A vertical post turns in a housing, and something must hold it there when the whole unit is slung from above. The same part clamps the lower ball bearing's inner ring to the post. 200 a year.

Measure downward from the inner ring's lower face. The ring has a 25 mm bore and is 33.6 mm across its land. The post ends 1 mm above that face and has an M12 thread, 21 mm deep. The housing's floor lies from 2 to 7 mm down, with a 34 mm hole. Below the floor is a round space, 46 mm in diameter and open at 20 mm down.

In normal running the part turns with the post and touches nothing fixed. Slung, it carries 600 N after about 1 mm of lift. Grease and dirty water drain past it.

A stepped washer does both jobs. Its neck is 32 mm in diameter: large enough to seat on the inner ring, smaller than the ring's 33.6 mm land, and 1 mm clear of the floor's hole all round, so grease can drain.

The neck reaches 8 mm down, 1 mm past the floor. There it widens to a 42 mm flange, 4 mm thick, which overlaps the floor by 4 mm a side and still leaves 2 mm to the wall. The total is 12 mm.

An M12 bolt through a 13 mm hole pulls it up. The post is 1 mm short, so the clamp force goes into the ring, not the post's end. At 50 N m that is about 21 kN, or some 250 N/mm² on the narrow ring under the bolt's head, which C45 stands. The part is turned from bar in one set-up and zinc plated, as it sits in the drain.

The model, in CadQuery:

```python
"""Keeper. Clamps the ball bearing's inner ring to the post.

The model stands on its flange: z = 0 is the flange's lower face, and the neck meets the ring at z = 12.
FLOOR_Z, FOOT_Z and KEEPER_Z count up from the housing's lower end, 20 mm below the ring's lower face.
"""

import cadquery as cq

FLOOR_Z = 13
FOOT_Z = 20
FOOT_SHOULDER_D = 32
KEEPER_D, KEEPER_T, KEEPER_HOLE_D, KEEPER_GAP = 42, 4, 13, 1  # its flange catches under the floor if the post is lifted
KEEPER_Z = FLOOR_Z - KEEPER_GAP - KEEPER_T
KEEPER_L = FOOT_Z - KEEPER_Z

keeper = (
    cq.Workplane("XY")
    .circle(KEEPER_D / 2)
    .extrude(KEEPER_T)
    .faces(">Z")
    .workplane()
    .circle(FOOT_SHOULDER_D / 2)
    .extrude(KEEPER_L - KEEPER_T)
    .faces(">Z")
    .workplane()
    .hole(KEEPER_HOLE_D)
)

result = keeper
```
